A sliding gripper jaw is pushed and pulled by an air cylinder that lies beside it. Design the link between the jaw's arm and the piston rod. Quantity: one a year.

Datum: the middle of the arm's flat front face, at the height of its screws.
- Arm: 25 mm wide, with two 4.5 mm through holes, 6 mm to each side. Screws come from behind the arm.
- Rod: its axis is square to that face, 35 mm to the left and 10 mm up. It ends in a coupler with a 9 mm neck between a 14 mm shoulder and an 18 mm washer. The neck will be turned to suit the link's thickness.
- The jaw has its own ball guide. The rod may lie up to 0.8 mm off in any direction and must not be forced sideways.

The cylinder gives up to 121 N, the larger force being the one that pulls the link off the arm.

The rod and the jaw are guided separately, so the link must pass on force along the rod and nothing across it. The coupler's 9 mm neck therefore floats in a 10.6 mm eye, with 0.8 mm of room all round.

The link is a bar 8 mm high and 8 mm thick, laser-cut from 6061-T6 plate. The eye rises from it to the rod's height, and two holes are tapped M4 for the screws from behind.

The weakest place is the tapped hole nearer the rod, where only 4 mm of height is left. 121 N at 29 mm is 3.5 N m, and 4 x 8² / 6 = 43 mm³, so 82 MPa. That is about a third of the alloy's yield. At 6 mm thick it would be near 146 MPa, over half the yield.

CAD program (FreeCAD, mm):

```python
"""Rod tie. A slim bar from the jaw's arm out to the piston rod.

The origin is the brief's datum; y points up, and z away from the arm."""

import math

import FreeCAD as App
import Part
from FreeCAD import Vector

SIDES = (1, -1)
TUBE = 25
COUPLER_D = 14  # the coupler's shoulder
LIFT_X = -237
COUPLER_SHANK = 9
COUPLER_FLOAT = 0.8
ROD_TIE_T, ROD_TIE_H, ROD_TIE_Z, ROD_TIE_SPREAD = 8, 8, 314, 6
JAW_CYLINDER_X = -272
JAW_CYLINDER_Z = 324


def outline(points, radius=2):
    """A polygon with rounded corners; a third number at a corner is its own radius."""
    corners = [Vector(p[0], p[1], 0) for p in points]
    arcs = []
    for i, corner in enumerate(corners):
        r = points[i][2] if len(points[i]) > 2 else radius
        back = (corners[i - 1] - corner).normalize()
        ahead = (corners[(i + 1) % len(corners)] - corner).normalize()
        half = back.getAngle(ahead) / 2
        setback = r / math.tan(half)
        middle = corner + (back + ahead).normalize() * (r / math.sin(half) - r)
        arcs.append((corner + back * setback, middle, corner + ahead * setback))
    edges = []
    for i, (start, middle, end) in enumerate(arcs):
        edges.append(Part.Arc(start, middle, end).toShape())
        edges.append(Part.LineSegment(end, arcs[(i + 1) % len(arcs)][0]).toShape())
    return Part.Face(Part.Wire(edges))


h, x, z, eye = ROD_TIE_H / 2, JAW_CYLINDER_X - LIFT_X, JAW_CYLINDER_Z - ROD_TIE_Z, COUPLER_D / 2 + 1.5
bar = outline([(x - 14, -h), (TUBE / 2, -h), (TUBE / 2, h), (x + eye, h), (x + eye, z + eye, 8), (x - eye, z + eye, 8), (x - eye, h), (x - 14, h)], 1.5).extrude(Vector(0, 0, ROD_TIE_T))
bar = bar.cut(Part.makeCylinder(COUPLER_SHANK / 2 + COUPLER_FLOAT, ROD_TIE_T + 2, Vector(x, z, -1)))
for s in SIDES:
    bar = bar.cut(Part.makeCylinder(2, ROD_TIE_T + 2, Vector(s * ROD_TIE_SPREAD, 0, -1)))  # tapped

result = bar
Part.show(result)
```
